- Closes the top of a welding robot's floor stand and carries the robot.
- Datum: centre of the plate's upper face.
- Below: a steel tube, 240 mm outside with an 8 mm wall, upright and centred. It is joined for good.
- Above: the robot's flat iron foot, 340 mm square. Four M16 screws come down through it on a 300 mm square and reach 16.5 mm below its face.
- Load: an overturning moment of 2,700 N m in any direction, reversing as the arm swings, and about 185 kg of robot.
- Indoors, in a weld shop with dust and spatter.
- 300 a year.

The screws stand 212 mm from the centre, well outside the tube, so the plate's corners work as cantilevers. The worst case is the foot tipping over one corner, which then presses with about 9 kN, 115 mm outside the tube. The plate is 274 mm wide across the corner there. At 15 mm thick the stress would be 9,000 × 115 / (274 × 15² / 6) = 101 N/mm², under half of S235's yield point.

The moment reverses, though, and the weld to the tube lies in this section. On the back swing the corner's screw pulls up with about 3.3 kN, 92 mm outside the tube, which would bend a 15 mm plate the other way with 3,300 × 92 / (274 × 15² / 6) = 30 N/mm². The range would then be 131 N/mm², where a plate bears about 80 at the toe of a fillet weld for two million swings; at 131 it would last under half a million. So the plate is 25 mm thick, which brings the range down to 131 × (15 / 25)² = 47 N/mm². The tube's designer is asked for a tube 513 mm long, 10 mm shorter than a 15 mm plate would need, to keep the robot at its height.

The thickness also lets the M16 screws hold over their whole reach of 16.5 mm, about one diameter. Tapping the plate itself saves loose nuts under the corners, and the holes go right through, which makes them simple to tap; the screw tips end 8.5 mm short of the underside.

S235 welds readily to the tube. The outline is laser-cut, 364 mm square, which leaves a 12 mm ledge round the foot. The four holes are then tapped. The stand is painted after welding.

The part in OpenSCAD (millimetres):

```openscad
// Top plate. z = 0 is its underside; the brief's datum, the centre of the upper face, is at z = 25.

$fn = 96;
eps = 0.5;

function corners(w, h) = [[w / 2, h / 2], [-w / 2, h / 2], [-w / 2, -h / 2], [w / 2, -h / 2]];

TOP_PLATE = 364;
TOP_PLATE_T = 25;  // so that the plate bears the arm's reversing swings at its weld to the tube
TOP_PLATE_RADIUS = 4;
FOOT_SPOTS = corners(300, 300);
FOOT_THREAD = 16;  // M16, tapped through

module panel(size, radius) {
    offset(r = radius)
        offset(delta = -radius)
            square(size, center = true);
}

module rod(d, z0, z1, spots) {
    for (spot = spots)
        translate([spot[0], spot[1], z0])
            cylinder(d = d, h = z1 - z0);
}

difference() {
    linear_extrude(height = TOP_PLATE_T)
        panel([TOP_PLATE, TOP_PLATE], TOP_PLATE_RADIUS);
    rod(FOOT_THREAD, -eps, TOP_PLATE_T + eps, FOOT_SPOTS);
}
```
